- Driven wheel of a robot's wrist-roll axis, on the end of a hollow shaft.
- Ratio 3:1 from a 24-tooth pinion, module 1.5, at 72 mm centres. Its teeth lie from z = −9 to 3; z = 0 is the shaft's end.
- Shaft: 44 mm, up to a 45 mm shoulder at z = 36. A key 6 mm wide and 18 mm long, centred at z = 17, stands 2.5 mm proud.
- A pulley hub 40 mm across turns inside, up to z = −1.5. The pulley's rim ends at z = −11.
- From z = 17 on, a fixed flange with an 84 mm bore surrounds the shaft.
- The wheel must come off for service with the flange in place.
- Torque 27.6 N m rated, 41.5 N m peak; 90 rpm.
- Yearly need: 150.

The ratio gives 72 teeth on a 108 mm pitch circle. The peak tooth force is 41.5 / 0.054 = 770 N, and over 12 mm of face the wheel's roots see about 100 MPa. Pre-hardened 42CrMo4 carries that without heat treatment after cutting, so the teeth keep the accuracy of the hob. They are cut with the blank held on its bore and thinned by 0.04 mm for play.

The teeth lie mostly beyond the shaft's end, so the wheel has a long hub, 64 mm across, that reaches back to the shoulder at z = 36. It clears the fixed flange by 10 mm all round. The 44 mm bore runs through and passes over the pulley's hub with 2 mm to spare. The shoulder is only 0.5 mm high, and a 0.5 mm chamfer like the one at the bore's other end would take all of it and leave the hub no seat. At the shoulder the bore's chamfer is therefore 0.2 mm, which leaves a ring 0.3 mm wide to stop against. The shaft's designer is asked to keep the corner there no rounder than 0.2 mm, and to break the shoulder's edge by 0.1 mm at most, so that at least 0.2 mm of the ring bears.

A broached keyway takes the torque: 1.9 kN on the key's straight 12 mm is about 63 MPa. An M5 set screw at z = 13 presses on the key. It sits just short of the flange, where a hexagon key can still reach it.

The model, in build123d:

```python
"""J4 wheel, for the wrist's roll axis. Here z counts from the elbow's pivot: the shaft's end, z = 0 in the brief, lies at z = 111."""

from math import acos, cos, degrees, pi, radians, sin, sqrt, tan
from typing import NamedTuple
from build123d import *

LEAD_IN = 0.5
PITCH = {3: 0.5, 4: 0.7, 5: 0.8, 6: 1, 8: 1.25, 10: 1.5, 12: 1.75, 16: 1.5, 20: 1.5, 25: 1.5, 32: 1.5}


class Holes(NamedTuple):
    """A pattern of like holes that go down from a plane."""

    plane: Plane
    points: list
    d: float
    depth: float
    kind: str = "drill"  # drill, ream, tap, or tap through
    bore: tuple = ()  # counterbore: diameter, depth
    sink: float = 0  # countersink diameter


class Round(NamedTuple):
    """A turned piece from z = start upward: each step is a diameter and the z at which it ends."""

    start: float
    outside: list
    inside: list = []


class Key(NamedTuple):
    """A parallel key to DIN 6885, with its keyway's depth in the shaft and in the hub. Form AB has one square end, for a keyway that runs out."""

    width: float
    height: float
    depth: float
    rise: float
    length: float
    form: str = "A"

    @property
    def name(self):
        return f"Key {self.width}x{self.length}"


SPINDLE_KEY = Key(6, 6, 3.5, 2.8, 18)  # a low one, for J4's hollow spindle and the wheel that is broached to suit


def polar(r, angle, centre=(0, 0)):
    return centre[0] + r * cos(radians(angle)), centre[1] + r * sin(radians(angle))


def corners(x, y, centre=(0, 0)):
    return [(centre[0] + i * x, centre[1] + j * y) for i, j in ((1, 1), (-1, 1), (-1, -1), (1, -1))]


def tapped(plane, points, m, depth, through=False):
    return Holes(plane, points, m, depth, "tap through" if through else "tap")


def radial(r, angle, z):
    return Plane((*polar(r, angle), z), (0, 0, 1), (*polar(1, angle), 0))


MODULE = 2.5
BACKLASH = 0.07
ELBOW_FRONT = 140
WHEEL_BORE = 44
SEAT_EDGE = 0.2  # the bore's chamfer where the hub stops against the shaft's shoulder, which is only 0.5 high
REAR_BEARING = 150
FLOAT = 1.5  # the hub ends twice this short of the shaft's rear bearing, so that the shaft can shift as it warms
J4_CUT = (1.5, 0.04)
J4_TEETH = (24, 72)
J4_FACE = (102, 114)


def rounded(points):
    """A face through corners (x, y, radius)."""
    runs = []
    for before, corner, after in zip(points[-1:] + points[:-1], points, points[1:] + points[:1]):
        at, r = Vector(corner[:2]), corner[2] if len(corner) > 2 else 0
        u, v = ((Vector(p[:2]) - at).normalized() for p in (before, after))
        half = radians(u.get_angle(v)) / 2
        runs.append([at + u * (r / tan(half)), at + (u + v).normalized() * (r / sin(half) - r), at + v * (r / tan(half))] if r else [at])
    edges = []
    for run, following in zip(runs, runs[1:] + runs[:1]):
        if len(run) > 1:
            edges.append(Edge.make_three_point_arc(*run))
        if (run[-1] - following[0]).length > 1e-6:
            edges.append(Edge.make_line(run[-1], following[0]))
    return upward(Face(Wire(edges)))


def upward(face):
    return face if face.normal_at().Z > 0 else -face


def oblong(width, height, r, at=(0, 0)):
    return rounded([(*p, r) for p in corners(width / 2, height / 2, at)])


def prism(face, z0, z1, draft=0, plane=Plane.XY):
    """The face, drawn from z0 to z1 and leaning in by the draft."""
    if not draft:
        return plane.location * Solid.extrude(Pos(0, 0, z0) * face, (0, 0, z1 - z0))
    solid = Solid.extrude_taper(face, (0, 0, abs(z1 - z0)), draft)
    return plane.location * Pos(0, 0, z0) * (solid if z1 > z0 else solid.mirror(Plane.XY))


def rod(d, z0, z1, at=(0, 0), plane=Plane.XY):
    return plane.location * Solid.make_cylinder(d / 2, abs(z1 - z0), Plane((*at, min(z0, z1))))


def profile(piece, edges={}):
    """The half section (r, z) of a turned piece, anticlockwise, with a lead-in on each outer corner. Edges gives the corners that have another size."""
    def side(steps):
        starts = [piece.start] + [z for _, z in steps]
        return [p for (d, z), z0 in zip(steps, starts) for p in ((d / 2, z0), (d / 2, z))]

    points = side(piece.outside) + side(piece.inside or [(0, piece.outside[-1][1])])[::-1]
    out = []
    for a, b, c in zip(points[-1:] + points[:-1], points, points[1:] + points[:1]):
        u, v = Vector(a) - Vector(b), Vector(c) - Vector(b)
        if b[0] and v.cross(u).Z > 0 and min(u.length, v.length) > 2.5 * LEAD_IN:
            out += [tuple(Vector(b) + w.normalized() * edges.get(b, LEAD_IN))[:2] for w in (u, v)]
        else:
            out.append(b)
    return out


def half_section(points):
    points = profile(points) if isinstance(points, Round) else points
    return Face(Wire.make_polygon([(r, 0, z) for r, z in points]))


def drill(*patterns):
    """Cuts patterns of holes into the part that is being built."""
    tools = []
    for h in patterns:
        r = h.d / 2
        if h.bore:
            wall = [(h.bore[0] / 2, 0), (h.bore[0] / 2, -h.bore[1]), (r, -h.bore[1])]
        else:
            wall = [(h.sink / 2, 0), (r, r - h.sink / 2)] if h.sink else [(r, 0)]
        wall.append((r, -h.depth))
        if h.kind == "tap":
            wall += [(r - PITCH[h.d] / 2, -h.depth), (r - PITCH[h.d] / 2, -h.depth - 2 * PITCH[h.d])]
        tool = Solid.revolve(half_section([(0, 0), *wall, (0, wall[-1][1])]), 360, Axis.Z)
        tools += [h.plane.location * Pos(*p) * tool for p in h.points]
    add(tools, mode=Mode.SUBTRACT)


def gear_outline(teeth, module, backlash):
    """Involute teeth of 20 degrees, the first on +x."""
    pitch = module * teeth / 2
    base, tip, root = pitch * cos(radians(20)), pitch + module, pitch - 1.25 * module
    foot = max(base, root)

    def involute(r):
        return sqrt(max((r / base) ** 2 - 1, 0)) - acos(min(base / r, 1))

    def half(r):
        return degrees((pi * module / 2 - backlash) / 2 / pitch + involute(pitch) - involute(r))

    edges, flank = [], (foot, (foot + tip) / 2, tip)
    for k in range(teeth):
        a, b = 360 * k / teeth, 360 * (k + 1) / teeth
        edges.append(Edge.make_three_point_arc(*(polar(r, a - half(r)) for r in flank)))
        edges.append(Edge.make_line(polar(tip, a - half(tip)), polar(tip, a + half(tip))))
        edges.append(Edge.make_three_point_arc(*(polar(r, a + half(r)) for r in flank[::-1])))
        gap = [polar(foot, a + half(foot)), polar(root, a + half(foot)), polar(root, b - half(foot)), polar(foot, b - half(foot))]
        gap = gap if foot > root else gap[1:3]
        edges += [Edge.make_line(p, q) for p, q in zip(gap, gap[1:])]
    return upward(Face(Wire(edges)))


def tip_diameter(teeth, module=MODULE):
    return module * (teeth + 2)


def cut_teeth(teeth, z0, z1, module=MODULE, backlash=BACKLASH):
    """Cuts the tooth gaps into the blank that is being built."""
    add(rod(tip_diameter(teeth, module) + 10, z0, z1).cut(prism(gear_outline(teeth, module, backlash), z0 - 1, z1 + 1)), mode=Mode.SUBTRACT)


def key_sketch(width, top):
    return oblong(top, width, 0, (top / 2, 0))


FLANGE_BACK = ELBOW_FRONT - 12
J4_WHEEL_END = REAR_BEARING - 2 * FLOAT


def grub_hole(d, z, bore, angle=0):
    """For the set screw that keeps a hub on its key."""
    return tapped(radial(d / 2, angle, z), [(0, 0)], 5, (d - bore) / 2, True)


J4_WHEEL = Round(J4_FACE[0], [(tip_diameter(J4_TEETH[1], J4_CUT[0]), J4_FACE[1]), (64, J4_WHEEL_END)], [(WHEEL_BORE, J4_WHEEL_END)])
J4_WHEEL_KEYWAY = (SPINDLE_KEY.width, WHEEL_BORE / 2 + SPINDLE_KEY.rise)
J4_WHEEL_GRUB = grub_hole(64, FLANGE_BACK - 4, WHEEL_BORE)
blank = J4_WHEEL
teeth = J4_TEETH[1]
keyway = J4_WHEEL_KEYWAY
grub = J4_WHEEL_GRUB

with BuildPart() as part:
    revolve(half_section(profile(blank, {(WHEEL_BORE / 2, J4_WHEEL_END): SEAT_EDGE})), Axis.Z)
    cut_teeth(teeth, *J4_FACE, *J4_CUT)
    add(prism(key_sketch(*keyway), blank.start, blank.outside[-1][1]), mode=Mode.SUBTRACT)
    drill(grub)

result = part.part
```
